A loose ring presses a cable's steel armour onto a metal cone inside a gland. One ring must serve every armour, and the gland must not close if it is put in upside down.

Heights are from the cone's foot, at diameter 24.6.

- Cone: 35° to the axis from 24.6 at 0 to 20.5 at 2.9, then 10° to 18.4 at 8.9.
- Armour between them: wire of 0.9 or 1.25 mm, braid or tape 0.2 to 0.8 mm thick.
- A housing screws down over the ring through a thread of 25.9 mm core. Its bore narrows from 26 to 24 mm between 7.2 and 5.1 mm below a flat shoulder, which has a 21 mm hole.
- That shoulder stands at 10.8 on the thickest wire and can descend to 8.2.
- The ring slides over a 20.8 mm sheath.
- Axial force: 2.9 kN.
- Yearly need: 50,000.

Wedging turns 2.9 kN of push into about 1.4 kN of hoop tension, so the section matters. The ring is brass, turned from tube, parted off and nickel plated. Flank and taper are both bored from the wide end.

Inside, a 35° flank runs from 24.6 to a knee at 22.7 mm, then a 10° taper runs to 21 mm. The knee's diameter leaves 0.8 mm between the tapers when the flanks touch, so braid, tape and 0.9 mm wire are caught on the flanks and 1.25 mm wire on the tapers. The thin wire lifts the ring 1.6 mm on the flanks and would need only 0.5 mm on the tapers; the thick wire needs 2.2 and 2.5 mm.

The height is 8.2 mm, which brings the ring onto the bare cone just as the shoulder reaches its lowest place.

The tail is 23.8 mm, free in the 24 mm bore. The wide end is 25.7 mm: it passes the thread but not that bore, so an inverted ring stops the housing early. It also adds metal where the wall is thinnest. The section is 9.4 mm², for a mean of 150 MPa. The local peak is to be tested.

CAD program (CadQuery, mm):

```python
"""Clamping ring."""

from math import radians, tan
import cadquery as cq

EDGE = 0.3
OUTER_BORE = 21
TAPER, FLANK = tan(radians(10)), tan(radians(35))
FLANGE_D = 24.6
RING_D, RING_H = 23.8, 8.2
BELL_D, BELL_H, BELL_TOP = 25.7, 0.9, 2.9  # its wide mouth
KNEE_D = 22.7  # where flank and taper meet; with the flanks shut, 0.8 is left between the tapers
KNEE_Z = (FLANGE_D - KNEE_D) / 2 / FLANK
RING_TAPER_TOP = KNEE_Z + (KNEE_D - OUTER_BORE) / 2 / TAPER


def section(*points):
    """Half section through the axis, from (diameter, height) corners."""
    return cq.Workplane("XZ").polyline([(d / 2, z) for d, z in points]).close()


ring = section(
    (FLANGE_D, 0), (BELL_D, 0), (BELL_D, BELL_H), (RING_D, BELL_TOP),
    (RING_D, RING_H - EDGE), (RING_D - 2 * EDGE, RING_H),
    (OUTER_BORE + 2 * EDGE, RING_H), (OUTER_BORE, RING_H - EDGE),
    (OUTER_BORE, RING_TAPER_TOP), (KNEE_D, KNEE_Z),
).revolve(360, (0, 0, 0), (0, 1, 0))

result = ring
```
